A robot's turret stands on its base reducer through this case, which also houses the input gears. Datum: reducer output face, on the axis; heights upward.

- Reducer output: 175.88 mm diameter; eight M10 screws on a 154 mm circle rise 16 mm; face O-ring groove from 132.3 mm diameter.
- Turret: face at +9, bore 245, twelve M8 on a 262 circle, screwed from below. Its 20 mm stop pin hangs down at radius 144.
- Gear: 122.5 diameter, +12.5 to +24.5.
- Motor: face at +38, 76.25 off axis; pilot 70, four M6 on a 90 circle, with thread sealant. Its 35 mm pinion and screw reach 31 below the face.
- Fixed tube: 45 diameter, flange on +38, three M4 on a 56 circle.
- Tray: two M4 at (−57, 50) and (−50, 26), motor on +y.
- Peak loads: 765 N m turning, 1,400 N m tilting.
- Grease stays in.
- 1,500 a year.

Tilting puts 4 × 1,400 / (8 × 0.154) = 4.5 kN on the worst M10 screw. Grey iron takes that in threads 19 mm deep and casts easily around the gear room. The case is sand cast, its registers are turned and the motor seat is bored on the mill.

The gear room is 128 mm across, which clears the gear by 2.75 mm all round and still leaves a land inside the O-ring. The pinion gets a 40 mm pocket bored from the top. It stops 5 mm above the reducer, so its floor keeps the grease in. A 12 mm roof carries the tube and motor. Two M6 threads through it serve as grease inlet and outlet. The two motor threads nearest the axis, 14 mm deep, also break through it into the gear room, so the motor's screws must go in with thread sealant.

The 280 mm flange is 12 mm thick. A notch of 24 mm diameter lets the stop pin past, since the pin's inner side lies at radius 134, inside the flange's 140.

CAD program (build123d, mm):

```python
"""J1 gear case. Heights are from the floor; the reducer's output face lies at z = 152."""

import math
from dataclasses import dataclass
from functools import cache
from types import SimpleNamespace as Sizes
from build123d import *

def polar(radius, angle, centre=(0, 0)):
    return centre[0] + radius * math.cos(math.radians(angle)), centre[1] + radius * math.sin(math.radians(angle))


def ring(diameter, count, first=0, centre=(0, 0)):
    return [polar(diameter / 2, first + 360 * k / count, centre) for k in range(count)]


def rect(u0, u1, v0, v1, radius=0):
    return [(u0, v0, radius), (u1, v0, radius), (u1, v1, radius), (u0, v1, radius)]


PITCH = {3: 0.5, 4: 0.7, 5: 0.8, 6: 1, 8: 1.25, 10: 1.5, 12: 1.75}  # ISO 261, coarse
CLEAR = {3: 3.4, 4: 4.5, 5: 5.5, 6: 6.6, 8: 9, 10: 11}  # ISO 273, medium
DRILL_POINT = 140
LEAD = 0.5  # lead-in chamfer, and the break on machined edges that a hand meets
WAY = {"+X": (1, 0, 0), "-X": (-1, 0, 0), "+Y": (0, 1, 0), "-Y": (0, -1, 0), "+Z": (0, 0, 1), "-Z": (0, 0, -1)}


@dataclass
class Holes:
    """A pattern of like holes. Their mouths look along `face` and lie at `at` on that axis; spots give the other two coordinates."""
    face: str
    at: float
    spots: list
    d: float
    depth: float
    tap: bool = False
    blind: bool = False
    ream: bool = False
    counterbore: tuple = None
    sink: float = 0
    point: float = DRILL_POINT
    run_out: int = 3  # pitches drilled past a blind thread

    @property
    def drill(self):
        return round(self.d - PITCH[self.d], 2) if self.tap else round(self.d - 0.2, 2) if self.ream else self.d

    @property
    def drill_depth(self):
        return self.depth + (self.run_out * PITCH[self.d] if self.tap else 1 if self.ream else 0)

    def mouths(self, sunk=0):
        axis = "XYZ".index(self.face[1])
        return [Vector(*spot[:axis], self.at, *spot[axis:]) - Vector(WAY[self.face]) * sunk for spot in self.spots]

    def seats(self, lift=0):
        """Where the screws' heads bear."""
        sunk = self.counterbore[1] if self.counterbore else 0
        return [Plane(p, z_dir=WAY[self.face]).location for p in self.mouths(sunk - lift)]

    def threads(self):
        return [{"male": False, "d": self.d, "pitch": PITCH[self.d], "from": tuple(a), "to": tuple(b)} for a, b in zip(self.mouths(), self.mouths(self.depth))]


@dataclass
class Seat:
    """A flat-bottomed bore, placed like a hole. One with a lead-in chamfer is a fit."""
    face: str
    at: float
    centre: tuple
    d: float
    depth: float
    lead: float = LEAD

    @property
    def mouth(self):
        return Plane(Holes(self.face, self.at, [self.centre], self.d, self.depth).mouths()[0], z_dir=WAY[self.face])


DRAFT = 1.2  # on cast walls
WIDE_FIT = 0.12
M1 = Sizes(frame=80, length=138, cap=70, cap_length=12, pilot=70, circle=90, screw=6, flange=10, shaft=16, shoulder=12, tip=25.5, rotor=46, seal=72)
PILOT_RECESS = 3
M1.sockets = [((0, 46, -78), (0, 1, 0)), ((0, 46, -100), (0, 1, 0))]  # power, encoder: mouth and way out
MODULE = 1.25
PINION_TEETH = 26
CENTRE_TEETH = 96
J1_MOTOR = (0, MODULE * (CENTRE_TEETH + PINION_TEETH) / 2)
R1 = Sizes(ratio=32.5, case=222, spigot=182, flange=22, output=176, face=38, foot=-28, discs=(180, 11, 7), bore=50, seal=186, face_seal=133)
R1.holes = Holes("+Z", R1.flange, ring(204, 8, 22.5), CLEAR[10], R1.flange)
R1.bolts = Holes("-Z", R1.foot, ring(154, 8, 22.5), CLEAR[10], R1.face - R1.foot, counterbore=(18, 2))
BASE = Sizes(half=176, lug=166, step=118, flange=30, radius=172, height=159, wall=9, deck=114, web=(102, 112), hub=118, hub_foot=96)
STOP_PIN = Sizes(circle=144, d=20, root=28, length=43, head=24, head_t=2, press=0.04)
CASE = Sizes(d=280, foot=149, seat=161, spigot=245, spigot_top=166, hub=174, top=190, pad=42, room=128, ceiling=178, pocket=40, pocket_floor=157)
CARRIER_TOP = BASE.deck + R1.face
CASE_HOLES = Holes("-Z", CASE.foot, ring(262, 12, 15), CLEAR[8], CASE.seat - CASE.foot)
CASE_TAPS = Holes("-Z", CARRIER_TOP, R1.bolts.spots, 10, 19, tap=True, blind=True)
J1_MOTOR_TAPS = Holes("+Z", CASE.top, ring(M1.circle, 4, 45, J1_MOTOR), 6, 14, tap=True, blind=True)
TUBE = Sizes(d=45, bore=38, flange=66, t=4, length=103, groove=-3.5)
TUBE_TAPS = Holes("+Z", CASE.top, ring(56, 3, 30), 4, 7.5, tap=True, blind=True)
J1_GREASE = Holes("+Z", CASE.top, [(-30, -42), (30, -42)], 6, CASE.top - CASE.ceiling, tap=True)
TRAY_TAPS = Holes("+Z", CASE.top, [(-57, 50), (-50, 26)], 4, 8, tap=True, blind=True)
J1_STOP_HOLE = Holes("-Z", CASE.seat, [(STOP_PIN.circle, 0)], STOP_PIN.d, STOP_PIN.root, ream=True, blind=True)
CUT = Mode.SUBTRACT


def level(z):
    """Sketch plane (x, y); its normal is +Z."""
    return Plane.XY.offset(z)


def outline(corners):
    """A polygon of (u, v) corners; a third number rounds that corner."""
    with BuildSketch() as sketch:
        points = [c[:2] for c in corners]
        clockwise = sum(a[0] * b[1] - a[1] * b[0] for a, b in zip(points, points[1:] + points[:1])) < 0
        Polygon(*(points[::-1] if clockwise else points), align=None)
        for u, v, radius in (c for c in corners if len(c) > 2 and c[2]):
            fillet(sketch.vertices().sort_by_distance((u, v, 0))[0], radius)
    return sketch.sketch


def discs(diameter, spots=((0, 0),)):
    with BuildSketch() as sketch:
        with Locations(*spots):
            Circle(diameter / 2)
    return sketch.sketch


def prism(shape, view, start, end, taper=0, mode=Mode.ADD):
    """Extrudes a sketch between two coordinates along the view's axis; a taper narrows it toward the end."""
    plane = view(start)
    with BuildPart(mode=Mode.PRIVATE) as feature:
        extrude(shape.faces(), amount=abs(end - start), dir=(0, 0, 1), taper=taper)
        if plane.z_dir.dot(view(end).origin - plane.origin) < 0:
            mirror(about=Plane.XY, mode=Mode.REPLACE)
    add(plane * feature.part, mode=mode)


def turned(profile, plane=Plane.XY, mode=Mode.ADD):
    """Revolves a (radius, z) profile about the plane's normal."""
    section = Plane(plane.origin, x_dir=plane.x_dir, z_dir=-plane.y_dir) * outline(profile)
    return revolve(section.faces(), Axis(plane.origin, plane.z_dir), mode=mode)


def bore_out(*seats):
    for s in seats:
        rim = [(s.d / 2, -s.lead), (s.d / 2 + s.lead, 0)] if s.lead else [(s.d / 2, 0)]
        turned([(0, -s.depth), (s.d / 2, -s.depth), *rim, (0, 0)], s.mouth, CUT)


def hole_profile(h):
    r = h.d / 2
    mouth = h.counterbore[0] / 2 if h.counterbore else r
    points = [(0, 0), (h.sink / 2, 0), (mouth, mouth - h.sink / 2)] if h.sink else [(0, 0), (mouth, 0)]
    if h.counterbore:
        points += [(mouth, -h.counterbore[1]), (r, -h.counterbore[1])]
    points.append((r, -h.depth))
    if not h.blind:
        return points + [(0, -h.depth)]
    if h.drill < h.d:
        points += [(h.drill / 2, -h.depth), (h.drill / 2, -h.drill_depth)]
    return points + [(0, -h.drill_depth - h.drill / 2 / math.tan(math.radians(h.point / 2)))]


def drill(*patterns):
    for holes in patterns:
        with BuildPart(mode=Mode.PRIVATE) as hole:
            turned(hole_profile(holes))
        with Locations(*[Plane(p, z_dir=WAY[holes.face]).location for p in holes.mouths()]):
            add(hole.part, mode=CUT)


@cache
def gear_case_casting(stock=0):
    c = CASE
    with BuildPart() as part:
        prism(discs(c.d), level, c.foot - stock, c.seat + stock, DRAFT)
        prism(discs(STOP_PIN.d + 4, J1_STOP_HOLE.spots), level, c.seat + stock, c.foot - stock, DRAFT, CUT)  # notch for the stop pin
        prism(discs(c.spigot - 1.5 * WIDE_FIT + 2 * stock), level, c.seat, c.spigot_top, DRAFT if stock else 0)
        if not stock:
            chamfer(part.edges().group_by(Axis.Z)[-1], LEAD)
        with BuildSketch(mode=Mode.PRIVATE) as plan:
            Circle(c.hub / 2)
            add(outline(rect(-c.pad, c.pad, 0, J1_MOTOR[1] + c.pad)))
            Circle(c.spigot / 2 - 2, mode=Mode.INTERSECT)
            fillet([v for v in plan.vertices() if abs(abs(v.X) - c.pad) < 0.01], 5)
        prism(plan.sketch, level, c.spigot_top, c.top + stock, DRAFT)
    return part.part


CARRIER_SEAT = Seat("-Z", CASE.foot, (0, 0), R1.output, CARRIER_TOP - CASE.foot)
J1_GEAR_ROOM = Seat("-Z", CARRIER_TOP, (0, 0), CASE.room, CASE.ceiling - CARRIER_TOP, 0)
TUBE_SEAT = Seat("+Z", CASE.top, (0, 0), TUBE.d, CASE.top - CASE.ceiling)
J1_MOTOR_SEAT = Seat("+Z", CASE.top, J1_MOTOR, M1.pilot, PILOT_RECESS)
J1_PINION_ROOM = Seat("+Z", CASE.top, J1_MOTOR, CASE.pocket, CASE.top - CASE.pocket_floor, 0)

with BuildPart() as part:
    add(gear_case_casting())
    bore_out(CARRIER_SEAT, J1_GEAR_ROOM, TUBE_SEAT, J1_MOTOR_SEAT, J1_PINION_ROOM)
    drill(CASE_HOLES, CASE_TAPS, J1_MOTOR_TAPS, TUBE_TAPS, J1_GREASE, TRAY_TAPS)

result = part.part
```
